The last pinion of a micro servo sets most of the play felt at the arm. It turns on a fixed 1.2 mm hardened pin and drives a 33-tooth wheel of module 0.3, unshifted, at 6.45 mm centres, with a ratio of 33 to 9. From the pinion's lower end, that wheel spans 0 to 2.1.

A separate driving wheel, 1.3 thick, must be fixed on it with its underside at 2.25; it brings 0.09 N m at stall, in both directions. That wheel is dished on top, and a thrust shim lies in the dish from height 3.2. Another shim lies under the pinion. All runs in grease. Hobs are available from module 0.3 upwards, and 4,000 pinions are needed a year.

Accuracy decides the process: module 0.3 can be hobbed, so the pinion is turned from 16MnCr5 bar, bored, and hobbed on that bore. Case-hardening, end grinding and plating follow.

Nine standard teeth would be undercut, so they have a shift of +0.54. They carry 0.09 N m / 1.35 mm = 67 N. The root circle of 2.27 leaves 0.53 of steel round the 1.21 bore.

The hob runs right through. Above a shoulder at 2.25 the teeth stand only 2.9 across for 0.9, and so form a short spline for the wheel. Torque passes through their flanks, and the shoulder sets the wheel's height. The foot has a radius of 0.1, the end a lead-in of 0.2.

The bore runs the whole length of 3.15, which steadies the gear on its thin pin. Pressing the wheel on narrows it, so it is lapped to size afterwards.

The part in FreeCAD (millimetres):

```python
"""Third pinion."""

import math
import FreeCAD as App
import Part
from FreeCAD import Vector

SMALL_LEAD_IN = 0.2
FINE_LEAD_IN = 0.1
PRESSURE_ANGLE = 20
ADDENDUM, DEDENDUM, ROOT_FILLET = 0.92, 1.25, 0.38  # in modules
LAST_PINION = (0.3, 9, 0.54)
MID_PIN_D = 1.2
PIN_PLAY = 0.01
SHIM_T = 0.1
END_PLAY = 0.05
PIN_BOSS_TOP = 19.5
FIRST_Z = PIN_BOSS_TOP + SHIM_T
FIRST_H = 1.3
THIRD_Z, THIRD_W, STACK_TOP = FIRST_Z + FIRST_H + END_PLAY + SHIM_T, 1.3, 24.6
STUB_D = 2.9
STUB_L = 0.9
STUB_ROOT = 0.1
THIRD_WHEEL_Z = STACK_TOP - THIRD_W
THIRD_TOP = THIRD_WHEEL_Z + STUB_L


def polar(radius, degrees):
    return Vector(radius * math.cos(math.radians(degrees)), radius * math.sin(math.radians(degrees)), 0)


def tip_radius(module, count, shift):
    return module * (count / 2 + ADDENDUM + shift)


def teeth(module, count, shift, backlash=0, turn=0):
    """Outline of an involute spur gear with a tooth on +x, turned by so many pitches."""
    angle = math.radians(PRESSURE_ANGLE)
    pitch_r = module * count / 2
    base_r, tip_r, root_r = pitch_r * math.cos(angle), tip_radius(module, count, shift), pitch_r - module * (DEDENDUM - shift)
    form_r = max(base_r, root_r + ROOT_FILLET * module)
    thickness = module * (math.pi / 2 + 2 * shift * math.tan(angle)) - backlash

    def half(radius):
        here = math.acos(min(1, base_r / radius))
        return math.degrees(thickness / (2 * pitch_r) + math.tan(angle) - angle - math.tan(here) + here)

    flank = [form_r + (tip_r - form_r) * (k / 4) ** 1.5 for k in range(5)]
    step, foot = 360 / count, half(root_r)
    toe = foot + math.degrees(ROOT_FILLET * module / root_r)
    edges = []
    for k in range(count):
        at = (k + turn) * step
        sides = []
        for side in (-1, 1):
            root = Part.BezierCurve()
            root.setPoles([polar(root_r, at + side * toe), polar(root_r, at + side * foot), polar(form_r, at + side * half(form_r))])
            involute = Part.BSplineCurve()
            involute.interpolate([polar(r, at + side * half(r)) for r in flank])
            sides.append((root.toShape(), involute.toShape()))
        (root_in, flank_up), (root_out, flank_down) = sides
        tip = Part.Arc(polar(tip_r, at - half(tip_r)), polar(tip_r, at), polar(tip_r, at + half(tip_r))).toShape()
        gap = Part.Arc(polar(root_r, at + toe), polar(root_r, at + step / 2), polar(root_r, at + step - toe)).toShape()
        edges += [root_in, flank_up, tip, flank_down, root_out, gap]
    return Part.Face(Part.Wire(edges))


def gear_bore(pin, length):
    """A gear's running bore on its pin, with a lead-in at both ends."""
    radius = (pin + PIN_PLAY) / 2
    mouth = radius + FINE_LEAD_IN
    points = [(0, 0), (mouth, 0), (radius, FINE_LEAD_IN), (radius, length - FINE_LEAD_IN), (mouth, length), (0, length), (0, 0)]
    profile = Part.Face(Part.makePolygon([Vector(x, 0, z) for x, z in points]))
    return profile.revolve(Vector(0, 0, 0), Vector(0, 0, 1), 360)


pinion, bore = teeth(*LAST_PINION), gear_bore(MID_PIN_D, THIRD_TOP - THIRD_Z)
shoulder, top = THIRD_WHEEL_Z - THIRD_Z, THIRD_TOP - THIRD_Z
gear = pinion.extrude(Vector(0, 0, top))

# the stub, with its lead-in and the wheel's shoulder
stub_r = STUB_D / 2
root_start = Vector(stub_r, 0, shoulder + STUB_ROOT)
root_end = Vector(stub_r + STUB_ROOT, 0, shoulder)
bulge = STUB_ROOT * (1 - math.sqrt(0.5))
root_arc = Part.Arc(root_start, Vector(stub_r + bulge, 0, shoulder + bulge), root_end).toShape()
outline = Part.makePolygon([
    root_end,
    Vector(STUB_D, 0, shoulder),
    Vector(STUB_D, 0, top),
    Vector(stub_r - SMALL_LEAD_IN, 0, top),
    Vector(stub_r, 0, top - SMALL_LEAD_IN),
    root_start,
])
stub = Part.Face(Part.Wire([root_arc] + outline.Edges))
# start the revolve in a tooth gap, so that its seam splits no tooth
stub.rotate(Vector(0, 0, 0), Vector(0, 0, 1), 180 / LAST_PINION[1])
gear = gear.cut(stub.revolve(Vector(0, 0, 0), Vector(0, 0, 1), 360))
gear = gear.cut(bore)

result = gear.removeSplitter()
Part.show(result)
```
